At one corner of a pallet car a panelled wing flares out at 15° to lead loads in. Its lowest rail, centred 690 mm above the floor, joins the guard's corner post to the wing's outer post, which is 40 mm wide and whose near face is 170 mm away along the wing. It also carries a photo-eye on its back that must look through it, parallel to the car, at a height of 686 mm. The beam leaves through the panel's side 130 mm from the corner post. The eye's foot has two M4 screws, 24 and 44 mm from the beam toward that post; the panel has an M5 screw at 50 mm. Places along the wing count from where the rail's centre line meets the corner post. A skewed 1000 kg pallet may push on the wing with 2.5 kN. We build 30 cars a year.

The pallet's push settles the section. At the middle of the outer post 2.5 kN × 0.19 m gives 475 N·m at the corner, and a 50 x 40 x 5 mm S235 tube with about 9.2 cm³ carries that at some 52 MPa.

One end is sawn at 15° to lie against the corner post, the other square for the wing's post. The length is 170 mm on the centre line.

The beam crosses the 50 mm tube at 15°, so it shifts by 50 × tan 15° = 13 mm on its way. The two 18 mm holes are therefore offset: 130 mm along on the panel's side and 143 mm on the back, both 4 mm below the centre line. The eye then sits behind the tube, out of the loads' way.

The 5 mm wall is tapped for the eye's M4 and the panel's M5 screws after welding.

The model, in CadQuery:

```python
"""Eye rail. The far wing's lowest rail: the overhang eye sits on its back and looks through it.

Drawn upside down: Z points to the floor. The origin is where the rail's centre line meets the corner post, Y runs along the wing, and the panel lies on the -X side."""

import math
import cadquery as cq

GUARD_TUBE = (50, 40, 5, 8)
RAIL_Z = range(690, 2691, 500)
WING_ANGLE = 15
WING_RAIL_L = 170
WING_RAIL_SCREW = 50
LANE_BEAM_Z, LANE_EYE_Y = 686, (150, 130)  # the overhang beam meets a pallet's cross boards, which have no gap; its place along the near and the far wing
EYE_HOLE = 18
LANE_EYE_SCREWS = (-24, -44)
EYE_BACK = (LANE_EYE_Y[1] + round(GUARD_TUBE[0] * math.tan(math.radians(WING_ANGLE))), RAIL_Z[0] - LANE_BEAM_Z)  # on that rail's outer face


def hollow(w, h, wall, r):
    """The section of a rectangular tube."""
    inner = cq.Sketch().rect(w - 2 * wall, h - 2 * wall).vertices().fillet(r - wall)
    return cq.Sketch().rect(w, h).vertices().fillet(r).reset().face(inner, mode="s")


HALF_TUBE, TUBE_WALL = GUARD_TUBE[0] / 2, GUARD_TUBE[2]
OUTER_FACE = cq.Workplane("YZ", origin=(HALF_TUBE, 0, 0))
PANEL_FACE = cq.Workplane("YZ", origin=(-HALF_TUBE, 0, 0))


def wing_rail():
    reach = 2 * HALF_TUBE
    slant = reach * math.tan(math.radians(WING_ANGLE))
    corner = (
        cq.Workplane("XY")
        .polyline([(-reach, -reach), (reach, -reach), (reach, slant), (-reach, -slant)])
        .close()
        .extrude(GUARD_TUBE[1], both=True)
    )
    return (
        cq.Workplane("XZ", origin=(0, -HALF_TUBE, 0))
        .placeSketch(hollow(*GUARD_TUBE))
        .extrude(-(WING_RAIL_L + HALF_TUBE))
        .cut(corner)
        .copyWorkplane(PANEL_FACE)
        .pushPoints([(WING_RAIL_SCREW, 0)])
        .circle(5 / 2)
        .cutBlind(TUBE_WALL)
    )


y, z = EYE_BACK
rail = (
    wing_rail()
    .copyWorkplane(OUTER_FACE)
    .pushPoints([(y, z)])
    .circle(EYE_HOLE / 2)
    .cutBlind(-HALF_TUBE / 2)
    .copyWorkplane(PANEL_FACE)
    .pushPoints([(LANE_EYE_Y[1], z)])
    .circle(EYE_HOLE / 2)
    .cutBlind(HALF_TUBE / 2)
    .copyWorkplane(OUTER_FACE)
    .pushPoints([(y + screw, z) for screw in LANE_EYE_SCREWS])
    .circle(4 / 2)
    .cutBlind(-TUBE_WALL)
)

result = rail
```
